- Bearing for the upright hinge pin of a drone's folding arm, one above and one below the moving tongue.
- Datum: mid-height of the hinge.
- The pin is 13.96 mm across. The fork's ears lie from 20 to 31 mm either side of the datum, with 17 mm bores. The tongue's faces are at 18.45 mm, and its 14 mm bore has a 0.5 mm chamfer. Fork and tongue are anodised 7075 aluminium, the pin is nickel-plated steel.
- Above, a shoulder on the pin, 16.8 mm across, presses the bush toward the tongue from 28.45 mm. Springs load it with 5.7 kN, and the bush must pass this on to the tongue.
- The resulting friction should steady the arm while it is swung by hand through 140°.
- In flight the pin pulls sideways with up to 10.2 kN, shared by two bushes.
- Rain and dust, no regular greasing.
- 720 a year.

This bush is a bearing, a thrust washer and a friction face at once. Phosphor bronze runs on the steel pin with little grease and doesn't rust. Its flange, though, rubs on anodised aluminium, which corrodes beside wet bronze once the anodising is worn through. So the bush is coated with waterproof grease at assembly, and again whenever the hinge is apart. At a greased friction of 0.1 and a mean radius of 10.2 mm, the lower flange alone still steadies the arm with 5.7 kN × 0.1 × 10.2 mm = 5.8 N m. The part is round, so it is turned from bar and reamed to 14 mm.

The 25 × 1.5 mm flange fills the gap between ear and tongue. It spreads 5.7 kN over 314 mm² of the tongue, or 18 MPa. Overall length is 10 mm, the distance from the tongue to the pin's shoulder.

The body is 16.98 mm across, so it slides in its 17 mm bore. The upper bush can therefore follow the springs and take up play. The hardest-pressed place is the narrow end ring under the shoulder: 5.7 kN on 57 mm² is 100 MPa, which the bronze bears. A 0.3 mm chamfer there leads it into the ear.

Sideways, half of 10.2 kN on 14 × 8.5 mm gives 43 MPa, with the arm at rest.

The model, in CadQuery:

```python
"""Fold bush. z = 0 is the flange's face on the tongue, 18.45 mm above mid-height of the hinge; the lower bush is turned over."""

import cadquery as cq

PIN_D = 14
BUSH_D = 17
BUSH_FLANGE = (25, 1.5)
BUSH_L = 10

BUSH_R = (BUSH_D - 0.02) / 2
FOLD_BUSH = [
    (PIN_D / 2, 0),
    (BUSH_FLANGE[0] / 2, 0),
    (BUSH_FLANGE[0] / 2, BUSH_FLANGE[1]),
    (BUSH_R, BUSH_FLANGE[1]),
    (BUSH_R, BUSH_L - 0.3),
    (BUSH_R - 0.3, BUSH_L),
    (PIN_D / 2, BUSH_L),
]

result = cq.Workplane("XZ").polyline(FOLD_BUSH).close().revolve(360, (0, 0), (0, 1))
```
